We need the front end fitting of a flexible drive core, which turns a garden attachment's square shaft.

Measure from the front end of the tube in which the core runs. The core is wound steel wire, 6.35 mm in diameter. It ends 11 mm behind the datum, and can float 1 mm back and 2 mm forward. A fixed bush, 11.25 mm in bore, lies from 9 to 0.5 mm behind the datum. It carries your part and must also stop it from coming out, after those 2 mm.

The attachment's shaft is 5.0 to 5.3 mm square for 40 mm. Its end comes to rest anywhere from 7 mm behind the datum to 8 mm ahead, and needs 15 mm of engagement. Space round it is 14 mm in diameter, up to 35 mm ahead. Torque peaks at 1.5 Nm; speed is up to 8,500 rpm, in grease. 50,000 a year.

The worst case for engagement is a shaft that ends 8 mm ahead of the datum with the core 1 mm back. I let the socket reach 30 mm ahead. After its 2 mm lead-in, 19 mm of square is still engaged.

It is turned from mild steel, soft enough to swage, and zinc plated. The body is 11 mm in diameter to run in the bush, and 55 mm long in all. The rear 14 mm is thicker. It is bored 7.6 mm, slipped over the core and swaged from 14 to 12.8 mm. Swaging to 13.4 mm does not grip: even if the metal does not lengthen, the bore closes only to √(13.4² − 14² + 7.6²) = 6.43 mm, 0.08 mm wider than the wire. At 12.8 mm there is metal enough to close it to √(12.8² − (14² − 7.6²) / 1.1) = 6.18 mm even if the rear end lengthens by a tenth, so it grips the wire. With the wire in the way, the rear end lengthens by 10 to 12%, so it is turned 12.5 mm long and comes out at about 14 mm. Its shoulder meets the bush after 2 mm and keeps the core in.

The square hole is 5.35 mm, for shafts up to 5.3 mm, and 24 mm long with its lead-in. It is broached through a 5.5 mm pilot and runs out into the 7.6 mm bore, which is wider than the square's 7.57 mm diagonal. The broach passes freely, and so does a long shaft.

CAD program (CadQuery, mm):

```python
"""Drive socket. Its rear end is swaged onto the core.

z = 0 is that rear end, 25 mm behind the front end of the core's tube; z runs forward.
"""

import cadquery as cq

CORE_D = 6.35
SQUARE_HOLE = 5.35
SQUARE_PILOT = 5.5
SOCKET_D = 11
SOCKET_L = 55
SOCKET_MOUTH = 9.6
SOCKET_SQUARE_L = 24
FERRULE_D, FERRULE_L, FERRULE_BORE, SWAGED_D = 14, 14, 7.6, 12.8  # the socket's rear end, before and after it is swaged on the core
FERRULE_GROWTH = 1.5  # swaging lengthens the rear end by this, to FERRULE_L


def lathe(profile):
    """A round solid about z from its radii and heights."""
    return cq.Workplane("XZ").polyline(profile).close().revolve(360, (0, 0, 0), (0, 1, 0))


swaged = True

r, square = SOCKET_D / 2, SOCKET_L - SOCKET_SQUARE_L
bore, d, rear = (CORE_D, SWAGED_D, 0) if swaged else (FERRULE_BORE, FERRULE_D, FERRULE_GROWTH)
part = lathe([(bore / 2, rear), (d / 2, rear), (d / 2, FERRULE_L), (r, FERRULE_L), (r, SOCKET_L - 0.3), (r - 0.3, SOCKET_L), (SOCKET_MOUTH / 2, SOCKET_L),
              (SQUARE_PILOT / 2, SOCKET_L - (SOCKET_MOUTH - SQUARE_PILOT) / 2), (SQUARE_PILOT / 2, square), (FERRULE_BORE / 2, square),
              (FERRULE_BORE / 2, FERRULE_L - 1), *([(bore / 2, FERRULE_L - 1)] if swaged else [])])
square_hole = (
    cq.Workplane("XY", origin=(0, 0, square))
    .rect(SQUARE_HOLE, SQUARE_HOLE)
    .extrude(SOCKET_SQUARE_L)
)

result = part.cut(square_hole)
```
